A robot's column turns on its base, and the wiring rises through the middle of an oil-filled gear. This part keeps oil and wires apart. Heights are from the underside of the base's top plate.
- The plate is 35 mm thick, with a 100 mm H7 bore, whose lower edge is sharp. The part stands still in it and must be oil-tight there.
- From 85 mm up, a gear with a 110 mm bore turns round it; higher up, a cast bore of 108 mm.
- A rotary seal for a 100 mm shaft sits in the column from 253 to 265 mm. It turns ±185° at up to 105°/s.
- A rubber end seal for a 90 mm bore closes the part's top, which may lie no higher than 285 mm. One 55 mm conduit passes through.
- It's fitted from below. Under the plate there are 12 mm of height, and a drain fitting begins 58 mm from the axis.
- 300 a year.

Oil outside and wires inside call for a plain sleeve that is tight at its foot and smooth at its top. I turn it from C45 steel tube, 90 mm inside, which leaves a 5 mm wall.

A collar of 108 × 8 mm stops it against the plate's underside and stays 4 mm clear of the drain fitting. Above it, 35 mm are ground to 100.06 mm for a press fit. A press fit alone may weep, so an O-ring of 2.5 mm cord lies in a groove 2 mm deep, within the plate's thickness. It stands almost 0.5 mm out of its groove, 101 mm across, and the sharp lower edge of the plate's bore would cut it on its way in. So I ask the base's designer to chamfer that edge before the tube is fitted, 3 mm long at 15° to the axis. That opens it to 101.6 mm, leads in the press fit too, and leaves the collar a flat 2.2 mm wide to stop against.

The rest is ground to 99.96 mm. It slips up through the plate's bore without scraping, and the same surface is the track for the rotary seal. The tube ends at 273 mm, 8 mm past the seal. Chamfers of 2.5 mm in the bore keep the conduit off sharp edges and lead in the end seal.

The model, in FreeCAD:

```python
"""Cable tube. The underside of the base's top plate lies at z = 135, so z is the brief's height plus 135."""

import FreeCAD as App
import Part
from FreeCAD import Vector

PRESS = 0.03  # interference of a press fit
SLIP = 0.04  # play of a hub or spigot, off the shaft


def steps(start, *runs, side=1, lead):
    """A stepped outline from (diameter, up to z) runs, chamfered at each outer corner. side=-1: a bore."""
    points = []
    for k, (d, end) in enumerate(runs):
        rises = k == 0 or side * (d - runs[k - 1][0]) > 3 * lead
        falls = k == len(runs) - 1 or side * (d - runs[k + 1][0]) > 3 * lead
        points += [(d - 2 * side * lead, start), (d, start + lead)] if rises else [(d, start)]
        points += [(d, end - lead), (d - 2 * side * lead, end)] if falls else [(d, end)]
        start = end
    return points


BASE_CEILING = 135
BASE_SEAT = 170
TUBE_D = 100
TUBE_BORE = 90
TUBE_TOP = 408
TUBE_GROOVE = (TUBE_D - 4, 150, 153.15)


def spun(outside, inside):
    """The solid of revolution between two (diameter, z) outlines."""
    points = [Vector(d / 2, 0, z) for d, z in (*outside, *inside[::-1])]
    section = Part.Face(Part.makePolygon(points + points[:1]))
    return section.revolve(Vector(0, 0, 0), Vector(0, 0, 1), 360)


tube = spun(steps(BASE_CEILING - 8, (108, BASE_CEILING), (TUBE_D + 2 * PRESS, BASE_SEAT), (TUBE_D - SLIP, TUBE_TOP), lead=1),
            steps(BASE_CEILING - 8, (TUBE_BORE, TUBE_TOP), side=-1, lead=2.5))

d, start, end = TUBE_GROOVE
groove = spun([(d + 12, start), (d + 12, end)], [(d, start), (d, end)])

result = tube.cut(groove)
Part.show(result)
```
